This plate is the table of a bench dispenser: flasks stand below it, and about 2 kg of pumps and electronics stand on it. Measured from its centre (x right, y back), it rests on four 30 mm square legs with M8 threaded cores at (±104.5, ±122). An upright of 6 mm sheet, which may measure up to 7, stands with its front face at y = 16 on two tabs, 55 mm wide and 8 deep, at x = ±57.5. Two gussets with M3 threads at x = ±118, y = 8 and -11 fix that face, and a hose guide has M3 threads at (±28, 0). A funnel with an M24 x 1 collar and a 30 mm flange comes up at the centre, tightened by hand to 1 N m. Six 5 mm hoses pass at y = -50, 35 mm apart, and slope to flasks 37 mm apart, in a row centred at (-10, -63), with their caps about 28 mm below the plate. Visitors look through the plate, stocks may splash it, and the bench space is 300 x 320 mm. Ten are needed a year.

The plate has to be clear, stiff and resistant to watery splashes, and ten a year rule out tooling. I laser-cut it from 8 mm acrylic; small holes, countersinks and the central thread follow in a jig.

- Outline 245 x 280 mm: this puts the legs' centres 18 mm in from the edges and stays inside the bench space.
- Thickness 8 mm: it takes the full depth of the upright's tabs and gives the funnel a thread in the plate itself, so no separate ring is needed.
- Slots 55.5 x 7.5 mm: their front edge lies 0.25 mm ahead of the upright's face. Thick sheet therefore grows backward, and the gussets set the face.
- Leg holes: 9 mm, countersunk for M8, so the heads lie flush. At 2 N m a dry screw pulls with about 1,200 N, so the acrylic is annealed after the last hole, countersink and thread are cut.
- Hose holes: 18 mm, which lets a 5 mm hose slope toward its flask.

The part in build123d (millimetres):

```python
"""Deck."""

from build123d import *

LEG_INSET = 18
DECK_W, DECK_D, DECK_T = 245, 280, 8
LEG_AT = [(sx * (DECK_W / 2 - LEG_INSET), sy * (DECK_D / 2 - LEG_INSET)) for sy in (-1, 1) for sx in (-1, 1)]
CHANNELS, PITCH = 6, 35
CHANNEL_X = [PITCH * (i - (CHANNELS - 1) / 2) for i in range(CHANNELS)]
HOSE_HOLE_D, HOSE_HOLE_Y = 18, -50
PANEL_T = 6
UPRIGHT_FACE = 16
TENON_W = 55
TENON_X = 57.5
TENON_PLAY = 0.5
SHEET_OVER = 1  # cast sheet may be so much thicker than its name: the gussets fix the upright's face, and the slots give way behind
GUSSET_X = 118
GUSSET_FOOT_SCREWS = (8, 27)
CLEARANCE = {2: 2.2, 2.2: 2.4, 3: 3.4, 8: 9}
SUNK_HEAD = {2: 4.48, 8: 17.92}  # ISO 10642
GUIDE_SCREW_X = 28
COLLAR_D = 24
CUT = Mode.SUBTRACT
DECK_SCREWS = [(sx * GUSSET_X, UPRIGHT_FACE - reach) for sx in (-1, 1) for reach in GUSSET_FOOT_SCREWS]
GUIDE_SCREWS = [(sx * GUIDE_SCREW_X, 0) for sx in (-1, 1)]

with BuildPart() as deck:
    with BuildSketch():
        RectangleRounded(DECK_W, DECK_D, 1)
        with Locations(*[(x, HOSE_HOLE_Y) for x in CHANNEL_X]):
            Circle(HOSE_HOLE_D / 2, mode=CUT)
        with Locations(*[(sx * TENON_X, UPRIGHT_FACE + (PANEL_T + SHEET_OVER) / 2) for sx in (-1, 1)]):
            RectangleRounded(TENON_W + TENON_PLAY, PANEL_T + SHEET_OVER + TENON_PLAY, 0.5, mode=CUT)
    extrude(amount=DECK_T)
    Hole(COLLAR_D / 2)  # M24 x 1
    # Plain screws, dry, at 2 N m: 1200 N, and 8 MPa round the cone in the annealed acrylic. A leg lifts off at 75 N on its foot; pushed at the deck, the machine slides at 20.
    with Locations(*[(x, y, DECK_T) for x, y in LEG_AT]):
        CounterSinkHole(CLEARANCE[8] / 2, SUNK_HEAD[8] / 2, counter_sink_angle=90)
    with Locations(*DECK_SCREWS, *GUIDE_SCREWS):
        Hole(CLEARANCE[3] / 2)

result = deck.part
```
